Under the nose of a robot vacuum, a swivelling fork carries the front roller. Measure from the floor point below the swivel axis, with +y trailing. The roller is 20 mm in diameter and 12 wide; its 2.5 × 18 mm steel axle, knurled at one end, lies at y 7, height 10, and must not creep out. A 4 mm steel stem, which turns in the chassis above and has a knurled tip, has to be held firmly in the fork from height 22.5 up. The fork turns endlessly in a round well, about 42 mm in diameter, with its ceiling at height 29.3. Ahead of the well the robot's underside is a ramp that meets the well 18.5 mm above the floor, and runs on down past both sides of it to 10 mm, at 49°. Sills up to 20 mm high arrive from −y and must not jam against the roller. If someone steps on the nose, the roller carries up to 200 N. Hair and wet floors are normal. We need 200,000 a year.

A 20 mm roller can't climb a 20 mm sill by itself, so the fork has to lift the nose first. Its two cheeks continue the ramp as skids, from a height of about 16 down to 3, and a middle rib follows them until just before the roller. The ramp beside the well carries a sill under the skirt and the blunt front ends of the skids. At the skids' lower end the sill's edge meets the roller at about 45°, and it rolls up.

I mould the fork in nylon, which is tough and slides well over an edge. At the axle the cheeks stand 12.8 mm apart, 0.4 clear of the roller on each side. With 200 N on the axle, each hole sees 100 / (2.5 × 2.5) = 16 MPa.

The axle holes are 2.46 mm and grip the pin, whose knurled end keeps it from creeping out; two side pins in the mould form them. The stem is pressed into a 3.92 mm bore in a hub that ends at height 29, just under the ceiling. A 40 mm cap with a short skirt fills the well, about 1 mm clear all round, and keeps most of the hair out.

The part in build123d (millimetres):

```python
"""Caster fork. Its skirt stays behind the nose's ramp. Cheeks and a rib carry that ramp on down as skids, so that a sill meets the roller 3 above the floor, at 45 degrees."""

from build123d import *

DRAFT = 0.55
SIDES = (1, -1)  # left, right
CASTER_D = 20
TRAIL = 7
CASTER_TOP = 29
SKID_Z, SKID_TOP = 3, 18
STEM_D = 4
ALONG_X = Plane.YZ


def rect(x0, x1, y0, y1, r=0):
    with BuildSketch() as s:
        with Locations(((x0 + x1) / 2, (y0 + y1) / 2)):
            RectangleRounded(abs(x1 - x0), abs(y1 - y0), r) if r else Rectangle(abs(x1 - x0), abs(y1 - y0))
    return s.sketch


def disc(d, at=(0, 0)):
    with BuildSketch() as s:
        with Locations(at):
            Circle(d / 2)
    return s.sketch


def poly(points):
    """A polygon; a corner given as (x, y, r) is rounded."""
    flat = [p[:2] for p in points]
    area = sum(a[0] * b[1] - a[1] * b[0] for a, b in zip(flat, flat[1:] + flat[:1]))
    with BuildSketch() as s:
        Polygon(*(flat if area > 0 else flat[::-1]), align=None)
        for p in points:
            if len(p) > 2:
                fillet(s.vertices().sort_by_distance((p[0], p[1], 0))[0], p[2])
    return s.sketch


def pad(sketch, a, b, draft=DRAFT, on=Plane.XY):
    """The sketch at level a, carried to level b and narrowing by the draft."""
    base, solids = on.offset(a), []
    for face in sketch.faces():
        solid = Solid.extrude(base * face, on.z_dir * (b - a))
        if draft:
            walls = [f for f in solid.faces() if abs(f.normal_at().dot(on.z_dir)) < 0.5]
            solid = solid.draft(walls, Plane(base.origin, z_dir=on.z_dir * (b - a)), draft)
        solids.append(solid)
    return solids[0] if len(solids) == 1 else Compound(solids)


def rod(d, a, b, at=(0, 0), on=Plane.XY):
    return pad(disc(d, at), a, b, 0, on)


def peg(d, a, b, at=(0, 0), on=Plane.XY):
    return pad(disc(d, at), a, b, DRAFT, on)


def turned(profile, start=0, end=360):
    """A profile of (radius, z) swept about Z, between two angles from the nose."""
    return Solid.revolve(Rot(0, 0, start - 90) * (Plane.XZ * poly(profile).face()), end - start, Axis.Z)


def join(*solids):
    add(list(solids))


def cut(*solids):
    add(list(solids), mode=Mode.SUBTRACT)


def axle_holes():
    return [rod(2.46, s * 5, s * 22, (TRAIL, CASTER_D / 2), ALONG_X) for s in SIDES]


skid = poly([(-20, 22), (-20, SKID_TOP), (-1, SKID_Z), (TRAIL + 1, SKID_Z), (TRAIL + 5.5, 7), (TRAIL + 5.5, 22)])
plans = [rect(s * 6.3, s * 9, -21, TRAIL + 5.5) for s in SIDES] + [rect(-1, 1, -21, TRAIL - CASTER_D / 2 - 0.8)]
with BuildPart() as p:
    join(turned([(0, 23), (20, 23, 3), (20.05, SKID_TOP), (18.35, SKID_TOP), (18.3, 21, 1.2), (0, 21)]), peg(8.4, 22, CASTER_TOP))
    join(*(pad(skid, -10, 10, 0, ALONG_X) & pad(plan, 22, 0) & peg(38.6, 21.5, 0) for plan in plans))
    cut(rod(STEM_D - 0.08, 22, CASTER_TOP), *axle_holes())

result = p.part
```
